- This plate closes the right end of an air-cooled condenser, holds its tubes, and ties it to the cabinet's front frame and to the fan shroud. Air must not slip round the fins.
- Datum: x = 0 at the end of the fins, outwards; y = 0 at the frame's rear face, rearwards; z = 0 at the fins' lower edge. The fins are 275 mm high.
- 48 copper tubes, 7.94 mm, are slid through and then expanded to 8.25 mm. Rows lie at y = 13.5, 32.6, 51.6 and 70.7, with 12 tubes each at 22 mm. Rows one and three start at z = 11, the others at z = 22.
- M4 screws at x = 8.9, z = 32 and 245, come from the front through the frame and from behind through the shroud, whose front face is at y = 106.
- Pipes pass beyond x = 23.
- Condenser and fan weigh about 5 kg; at 3 g this plate carries half, 74 N, centred near y = 84.
- 1,500 a year.

One folded sheet does the three jobs: tube plate, side wall of the air path, and bracket. Its web runs the full 106 mm from frame to shroud, although the last tube row lies at 70.7 mm, so the space behind the fins is closed too. Its flanges run the full height of 275 mm, because wherever they are missing the web ends where the bends would begin, 2 x 1.21 = 2.4 mm short of both frame and shroud. Flanges that began 18 mm above the lower edge would leave two slots, 18 mm high, where air slips round the fins.

The 48 holes are 8.2 mm. That gives the tubes 0.26 mm of play for lacing, and expansion to 8.25 mm then locks them.

Flanges 15.9 mm wide turn outwards at front and rear, away from the fins and short of the pipes. The screws come from outside, and 1.21 mm of sheet would hold only 1.21 / 0.7 = 1.7 turns of M4, so each flange has two 5.4 mm holes for self-clinching nuts. Spaced 213 mm apart, the front screws see about 74 x 84 / 213 = 29 N of pull from the overhang.

Galvanised steel is laser cut and bent on a press brake. Both bends have an inside radius equal to the thickness.

CAD program (CadQuery, mm):

```python
"""Right end plate, in the cabinet's coordinates: the brief's datum lies at x = 76.075, y = 28, z = 50."""

import math
import cadquery as cq

T = 1.21  # steel sheet; its bends have the same inside radius
FRONT = 28  # rear face of the front frame
CLINCH = {4: (5.4, 7.9), 5: (6.4, 8.7)}  # shank and body of self-clinching nuts
TUBE_HOLE = 8.2
TUBE_PITCH = 22
ROWS = 4
LEVELS = 12
ROW_PITCH = TUBE_PITCH * math.cos(math.radians(30))
FIN_T = 0.15
FIN_PITCH = 2
FINS = 81
COIL_W, COIL_H = (FINS - 1) * FIN_PITCH + FIN_T, (LEVELS + 0.5) * TUBE_PITCH
COIL_MID, COIL_Y, COIL_Z, SHROUD_Y, SHROUD_HALF = -4, 32, 50, 134, 96
TUBES = [(COIL_Y + (row + 0.5) * ROW_PITCH, COIL_Z + COIL_H - (level + 1 - row % 2 / 2) * TUBE_PITCH)
         for level in range(LEVELS) for row in range(ROWS)]
COIL_SEATS = [(COIL_MID + SHROUD_HALF - 7, z) for z in (82, 295)]

x, height, depth = COIL_MID + COIL_W / 2, SHROUD_HALF - COIL_W / 2, SHROUD_Y - FRONT

# Channel with a square bend and a leg at front and rear; the legs run its full height, so that no air slips past
inside = (
    cq.Workplane("XY", origin=(x + T, FRONT + T, COIL_Z))
    .box(height, depth - 2 * T, COIL_H, centered=False)
    .edges("|Z and <X")
    .fillet(T)
)
channel = (
    cq.Workplane("XY", origin=(x, FRONT, COIL_Z))
    .box(height, depth, COIL_H, centered=False)
    .edges("|Z and <X")
    .fillet(2 * T)
    .cut(inside)
)

tube_holes = (
    cq.Workplane("YZ", origin=(x, 0, 0))
    .pushPoints(TUBES)
    .circle(TUBE_HOLE / 2)
    .extrude(5, both=True)
)
# Each nut hole runs through both legs
nut_holes = (
    cq.Workplane("XZ")
    .pushPoints(COIL_SEATS)
    .circle(CLINCH[4][0] / 2)
    .extrude(-(SHROUD_Y + 5))
)

result = channel.cut(tube_holes).cut(nut_holes)
```
